The electromagnet of a holding brake needs its iron pot. The pole face is z = 0, and z runs away from the armature, which stands 0.15 mm off when the brake is closed.

- Coil: 1,220 turns of 0.28 mm wire, potted. Two leads in 2.4 mm sleeves leave at the back, 1.75 each side of the middle and 25.5 below the axis.
- Six springs at radius 32.5, every 60 degrees from 0: 6.6 mm outside, 23.2 free, 7.7 N/mm. Each must push 54 N.
- Three sleeves at that radius, at 19, 139 and 259 degrees, have press spigots 5.02 × 3. M3 screws through them reach z = 13.4.
- Screw heads of 5.5 mm pass right through at 41, 161 and 281 degrees.
- A 10 mm shaft turns in the middle.
- A connector foot, 19 wide and 9 long, with its underside 31.5 above the axis, ends at z = 19. Its four phase leads, 1.8 mm thick, come to it from the armature's side along the top of the body, and reach down to 33.35 above the axis.
- Room: 75.5 mm diameter, to z = 19.2.
- Pull over 358 N. 10,000 a year.

Coil, springs and screws all share one ring of steel, 74 mm across and 18.5 deep. Free-cutting steel carries the flux and suits a part that is mostly turned, drilled and tapped; zinc keeps it from rusting.

The wire has 1,220 × 0.0616 = 75 mm² of copper. A pocket from 36 to 56 mm diameter, 13.5 deep, is 135 mm², a fill of 56%. It leaves a 5 mm back for the flux.

A spring gives 54 N when pressed by 7.05 mm, to 16.15. With the 0.15 gap, its pocket is 16 deep. At 7 mm wide, these pockets leave only 1 mm of steel to the coil and to the rim.

The sleeve seats are 5 mm, and the M3 threads run on below them to 15. Holes of 6 mm pass the screw heads. The bore is 12, a millimetre clear of the shaft. A flat 33 above the axis passes under the phase leads, and a seat 19.2 wide, cut 8.45 into the back, takes the connector's foot.

The model, in build123d:

```python
"""Brake body. The pot of the electromagnet; its pole face is z = 0."""

import math
from build123d import *

STATOR_AT = 17.5
SHEET = 0.5
STATOR_SHEETS = 124  # a sheet more or less brings each stack within 0.25 of its height
STACK = STATOR_SHEETS * SHEET
REAR_BELL_AT = STATOR_AT + STACK
REAR_BELL_L = 18.5
HOUSING_AT = REAR_BELL_AT + REAR_BELL_L
HALF = 42.9
HOUSING_FLOOR = 31
CHAMFER = 0.5
M3 = 3
M3_CORE = 2.5
BRAKE_D = 74
BRAKE_FLAT = 33  # the phase leads lie over this flat
BRAKE_PCD = 65
SLEEVE_ANGLE, MOUNT_ANGLE = 19, 41
COUNTER_T = 2.8
DISC_T = 4
ARMATURE_T = 4.8
BRAKE_GAP = 0.15  # sleeve less disc and armature, within 0.03; a new disc is due at 0.25
DISC_AT = HOUSING_AT + COUNTER_T
ARMATURE_AT = DISC_AT + DISC_T
BODY_AT = ARMATURE_AT + ARMATURE_T + BRAKE_GAP
BODY_L = 18.5
BODY_BACK_AT = BODY_AT + BODY_L
BODY_BORE = 12
COIL_POCKET = (36, 56, 13.5)
POCKET_EDGE = 0.2
ACCESS_D = 6  # the mounting screws go in through the closed brake
SPRING_POCKET = (7, 16)
SLEEVE_SEAT = (5, 3.5)
BODY_TAPPED = 15
BRAKE_LEAD_HOLE = 2.5
LINK_PITCH = 3.5
LINK_T = 5.5
PHASE_SOCKET_H, BRAKE_SOCKET_H = 34.25, -25.5
PHASE_BASE, PHASE_BASE_R = (19, 9), 1.6  # the phase socket's foot, which is shut in between the brake's body and the housing's end wall
PHASE_BASE_AT = HOUSING_AT + HOUSING_FLOOR - 0.2 - PHASE_BASE[1]
BASE_SEAT_W = PHASE_BASE[0] + 0.2


def polar(radius, angle):
    return radius * math.cos(math.radians(angle)), radius * math.sin(math.radians(angle))


def turned(points, angle):
    """Corners (x, y) or (x, y, radius), turned about the axis."""
    c, s = polar(1, angle)
    return [(x * c - y * s, x * s + y * c, *rest) for x, y, *rest in points]


def around(points, count):
    return [p for k in range(count) for p in turned(points, 360 * k / count)]


def mirrored(points):
    """A whole outline from its half at +x."""
    return points + [(-x, *rest) for x, *rest in reversed(points)]


SLEEVES = around([polar(BRAKE_PCD / 2, SLEEVE_ANGLE)], 3)
BRAKE_SCREWS = around([polar(BRAKE_PCD / 2, MOUNT_ANGLE)], 3)
SPRINGS = around([(BRAKE_PCD / 2, 0)], 6)
BRAKE_LEADS = mirrored([(LINK_PITCH / 2, BRAKE_SOCKET_H)])
UP = (Align.CENTER, Align.CENTER, Align.MIN)


def outline(points):
    """A face through corners (x, y) or (x, y, radius)."""
    area = sum(a[0] * b[1] - b[0] * a[1] for a, b in zip(points, points[1:] + points[:1]))
    with BuildSketch() as sketch:
        Polygon(*[p[:2] for p in points[:: 1 if area > 0 else -1]], align=None)
        for radius in sorted({p[2] for p in points if len(p) > 2}):
            corners = sketch.vertices()
            fillet([corners.sort_by_distance(p[:2])[0] for p in points if p[2:] == (radius,)], radius)
    return sketch.face()


def box_corners(x0, x1, y0, y1, *radius):
    return [(x0, y0, *radius), (x1, y0, *radius), (x1, y1, *radius), (x0, y1, *radius)]


def end_edges(part, end):
    return part.faces().filter_by(Plane.XY).sort_by(Axis.Z)[end].outer_wire().edges()


def tube(outside, inside, length):
    with BuildPart() as ring:
        Cylinder(outside / 2, length, align=UP)
        Hole(inside / 2)
    return ring.part


BASE_SEAT_H = PHASE_SOCKET_H - LINK_T / 2
BASE_SEAT_DEPTH = BODY_BACK_AT - PHASE_BASE_AT

with BuildPart() as body:
    add(tube(BRAKE_D, BODY_BORE, BODY_L))
    chamfer(end_edges(body.part, 0) + end_edges(body.part, -1), CHAMFER)
    split(bisect_by=Plane.XZ.offset(-BRAKE_FLAT), keep=Keep.TOP)
    add(tube(COIL_POCKET[1], COIL_POCKET[0], COIL_POCKET[2]), mode=Mode.SUBTRACT)
    with Locations(SPRINGS):
        Cylinder(SPRING_POCKET[0] / 2, SPRING_POCKET[1], align=UP, mode=Mode.SUBTRACT)
    with Locations(SLEEVES):
        Cylinder(SLEEVE_SEAT[0] / 2, SLEEVE_SEAT[1] + 0.5, align=UP, mode=Mode.SUBTRACT)
        Cylinder(M3 / 2, BODY_TAPPED, align=UP, mode=Mode.SUBTRACT)
        Hole(M3_CORE / 2)
    mouths = body.edges().filter_by(GeomType.CIRCLE).group_by(Axis.Z)[0]
    chamfer([e for e in mouths if round(2 * e.radius, 2) in (*COIL_POCKET[:2], SPRING_POCKET[0], SLEEVE_SEAT[0])], POCKET_EDGE)
    with Locations(BRAKE_SCREWS):
        Hole(ACCESS_D / 2)
    with Locations(BRAKE_LEADS):
        Hole(BRAKE_LEAD_HOLE / 2)
    seat = outline(box_corners(-BASE_SEAT_W / 2, BASE_SEAT_W / 2, BASE_SEAT_H, HALF, PHASE_BASE_R))
    extrude(Pos(0, 0, BODY_L) * seat, amount=-BASE_SEAT_DEPTH, mode=Mode.SUBTRACT)

result = body.part
```
